In the front of a sand-filled outdoor electrical box, a small green lamp must be visible through a 4.8 mm round window, and the same part has to close that window against a water jet. Measured from the inner face of the 2.5 mm polycarbonate front, the window is 2.3 mm deep to the bottom of a label recess, a shroud of 8.5 mm bore and 6 mm height surrounds it, and the circuit board lies 8 mm above, with the lamp hanging up to 1.5 mm below it inside a sponge ring of 6 mm bore. The part goes in from inside and must hold against pressure in the box; 150,000 are needed a year.

Clear polycarbonate lets the light through and welds to the front, so one moulding is both window and seal.

A 7.2 mm flange, 1.5 mm thick, sits on the inner face. Pressure in the box pushes it onto its seat. Under it runs a ridge 0.8 mm wide and 0.4 mm high, which concentrates the ultrasonic energy and melts into the joint.

The stud in the window is 4.6 mm at its tip and tapers up to 4.7 mm, which centres the lens without jamming. It is short by the ridge's height, so it sinks towards the recess as the ridge melts and does not lift the label.

On the other side a 4 mm light pipe reaches just into the sponge ring and ends 6.5 mm above the inner face, which leaves the lamp its 1.5 mm. All steps are round about one axis, with 1.5 degrees of draft on stud and pipe.

The model, in FreeCAD:

```python
"""Lens. Fills a window and leads the light to it; its flange is welded on the floor, z = 0, so pressure in the case seats it."""

import math
import FreeCAD as App
import Part
from FreeCAD import Vector

DRAFT = 1.5
WALL = 2.5
SEAM = 0.4
RIDGE_W, RIDGE_ANGLE = 0.8, 75  # energy director for the ultrasonic weld
LABEL_T = 0.2
WINDOW_D = 4.8
LENS_D, LENS_PLAY, LENS_FLANGE, LENS_PIPE, LED_ROOM = 7.2, 0.2, 1.5, 4, 1.5
BOARD_Z = 10.5

stud, flange, pipe = (WINDOW_D - LENS_PLAY) / 2, LENS_D / 2, LENS_PIPE / 2
face, top, end = LABEL_T + SEAM - WALL, SEAM + LENS_FLANGE, BOARD_Z - LED_ROOM - WALL
ridge, slope = (stud + flange) / 2, math.tan(math.radians(DRAFT))
tip = RIDGE_W / 2 - SEAM * math.tan(math.radians(RIDGE_ANGLE / 2))

points = [
    (0, face), (stud, face), (stud + (SEAM - face) * slope, SEAM),
    (ridge - RIDGE_W / 2, SEAM), (ridge - tip, 0), (ridge + tip, 0), (ridge + RIDGE_W / 2, SEAM),
    (flange, SEAM), (flange, top), (pipe, top),
    (pipe - (end - top) * slope, end), (0, end), (0, face),
]
profile = Part.Face(Part.makePolygon([Vector(x, 0, z) for x, z in points]))
lens = profile.revolve(Vector(0, 0, 0), Vector(0, 0, 1), 360)

result = lens
Part.show(result)
```
